- Job: carry a 2 kg pilot gear pump on the rear end of a main pump, and hold the main shaft's roller bearing in its bore.
- All heights run outward from the cover seat in the rear housing, on the shaft axis.
- Housing: 90 mm bore below the seat; above it a recess 130 mm across and 13 mm deep, with a flat face round it. Four M6 threads at R56, at 45°.
- Bearing: outer ring's face at −9, 74 to 90 mm across.
- Main shaft: 40 mm, ends at 7, with a turning circlip out to −7.2. The gear pump's shaft plugs into it.
- Gear pump: SAE A, spigot 82.55 x 6.3, two M10 screws 106.4 mm apart on the horizontal. Its flange is 13 mm thick and spans 131 mm.
- Case oil up to 1 bar fills the inside; both joints must be tight.
- 1,200 a year.

The gear pump must sit true to the main shaft, because its own shaft plugs straight into it. I turn the adapter from C45 bar, with the housing spigot and the SAE A bore on one axis.

The inner spigot is 9 mm long and reaches the bearing's outer ring. A 78 mm bore runs right through, clear of the shaft end and circlip.

The pump's flange spans 131 mm, a little more than the 130 mm recess. The pad therefore stands 14 mm above the seat, 1 mm proud of the housing, so the flange bears on the adapter alone.

The two M10 threads go through the full 14 mm. They lie outside the O-ring on the spigot, so they cannot leak. A second O-ring sits in a 1.5 mm step at the mouth of the SAE bore. The four M6 screw heads are sunk 7 mm, which puts them 1 mm below the pad.

CAD program (FreeCAD, mm):

```python
"""Pump adapter. Z runs outward on the shaft axis; the cover seat, zero in the brief, is at z = 265 (COVER_Y)."""

from math import cos, radians, sin

import FreeCAD as App
import Part
from FreeCAD import Vector

Z = Vector(0, 0, 1)
PLAY = 0.04
M10 = 10
RING_SEAT = 1.5
ROLLER_OD = 90
ROLLER_L = 23
ROLLER_Y = 233
CLIP_Y = ROLLER_Y + ROLLER_L
COVER_Y = 265
COVER_R = 64
COVER_T = 7
COVER_SCREW_R = 56
PAD_Y = 279
SAE_A_SPIGOT = 82.55
SAE_A_HOLES = 106.4


def hole(x, y, d, depth):
    """A round hole down from the pad face."""
    return Part.makeCylinder(d / 2, depth + 3, Vector(x, y, PAD_Y + 3), -Z)


def polar(r, angle):
    return r * cos(radians(angle)), r * sin(radians(angle))


def turned(points):
    """A solid of revolution about Z through (radius, height) points."""
    outline = Part.makePolygon([Vector(r, 0, z) for r, z in [*points, points[0]]])
    return Part.Face(outline).revolve(Vector(0, 0, 0), Z, 360)


COVER_SCREWS = [polar(COVER_SCREW_R, 45 + 90 * k) for k in range(4)]

SPIGOT_R = (ROLLER_OD - PLAY) / 2
GROOVE_R = ROLLER_OD / 2 - RING_SEAT
COVER_GROOVE = [(SPIGOT_R, CLIP_Y + 3), (GROOVE_R, CLIP_Y + 3), (GROOVE_R, CLIP_Y + 6), (SPIGOT_R, CLIP_Y + 6)]
COVER_SPIGOT = [(ROLLER_OD / 2 - 1, CLIP_Y), (SPIGOT_R, CLIP_Y + 1.5), *COVER_GROOVE, (SPIGOT_R, COVER_Y), (COVER_R, COVER_Y)]
ADAPTER_BORE = [(SAE_A_SPIGOT / 2 + 2.75, PAD_Y), (SAE_A_SPIGOT / 2 + 2.75, PAD_Y - RING_SEAT), (SAE_A_SPIGOT / 2, PAD_Y - RING_SEAT),
                (SAE_A_SPIGOT / 2, PAD_Y - 7), (39, PAD_Y - 7), (39, CLIP_Y)]
ADAPTER_HOLES = [
    *[hole(x, y, 6.6, 15) for x, y in COVER_SCREWS],
    *[hole(x, y, 11, PAD_Y - COVER_Y - COVER_T) for x, y in COVER_SCREWS],
    *[hole(s * SAE_A_HOLES / 2, 0, M10, 17.5) for s in (1, -1)],
]

adapter = turned([*COVER_SPIGOT, (COVER_R, PAD_Y), *ADAPTER_BORE])
adapter = adapter.cut(ADAPTER_HOLES)

result = adapter
Part.show(result)
```
